The oil sump of a test table sits on top of a concrete-filled steel box. The sump must drain from its floor to a plug low on the box's front. This part makes that connection, 25 times a year. Positions are from the centre of the box, y toward the back, z from the lab floor.

- Upper end: a 27.3 mm hole through the 25 mm deck at x 275, y −200. The sump floor is at z 215. All oil on it should run in.
- Lower end: the inner face of the front wall at y −437.5, round an M20 plug hole at x 275, z 72.
- Room: between the floor plate's top at z 50 and the deck's underside at z 190.
- Concrete is poured round it afterwards, so it can never be reached again.
- Medium: mineral oil ISO VG 32 at 10 to 45 °C, under its own head only.

Once the concrete has set, a leak can't be repaired, so there should be no joint between the two ends. One length of steel pipe with a single bend does that. S235 welds to the deck and the wall.

The pipe is 26.9 mm outside with a 2.6 mm wall. Its 21.7 mm bore surrounds the 20 mm plug hole without covering it, and the pipe's end still lands on solid wall for a seal weld.

From the front wall it runs level for 177.5 mm, turns upward on a 60 mm centreline radius and rises 79 mm straight into the deck. The level run clears the floor plate by 8.5 mm.

The upper end stops at z 211, 4 mm below the sump floor. The weld then sits inside the deck's hole, and no raised rim holds oil back.

CAD program (FreeCAD, mm):

```python
"""Drain pipe. Seal-welded to the shell and into the deck. z counts from the floor."""

import FreeCAD as App
import Part
from FreeCAD import Vector

FLOOR_T = 50
BASE = 895
SHELL_T, SHELL_H, DECK_T = 10, 140, 25
PLUG_AT = (275, 72)
PIPE_D, PIPE_WALL, PIPE_R, PIPE_SUNK = 26.9, 2.6, 60, 4  # from the sump floor to that plug
DRAIN_AT = (PLUG_AT[0], -200)
DECK_Z = FLOOR_T + SHELL_H
SUMP_Z = DECK_Z + DECK_T
hollow = True

x, z = PLUG_AT
start = Vector(x, SHELL_T - BASE / 2, z)
bend_start = Vector(x, DRAIN_AT[1] - PIPE_R, z)
bend_centre = bend_start + Vector(0, 0, PIPE_R)
bend_end = Vector(*DRAIN_AT, z + PIPE_R)


def rod(radius):
    """Solid round bar along the pipe's centre line."""
    level = Part.makeCylinder(radius, bend_start.y - start.y, start, Vector(0, 1, 0))
    section = Part.Face(Part.Wire(Part.makeCircle(radius, bend_start, Vector(0, 1, 0))))
    bend = section.revolve(bend_centre, Vector(1, 0, 0), 90)
    riser = Part.makeCylinder(radius, SUMP_Z - PIPE_SUNK - bend_end.z, bend_end)
    return level.multiFuse([bend, riser]).removeSplitter()


pipe = rod(PIPE_D / 2)
if hollow:
    pipe = pipe.cut(rod(PIPE_D / 2 - PIPE_WALL))

result = pipe
Part.show(result)
```
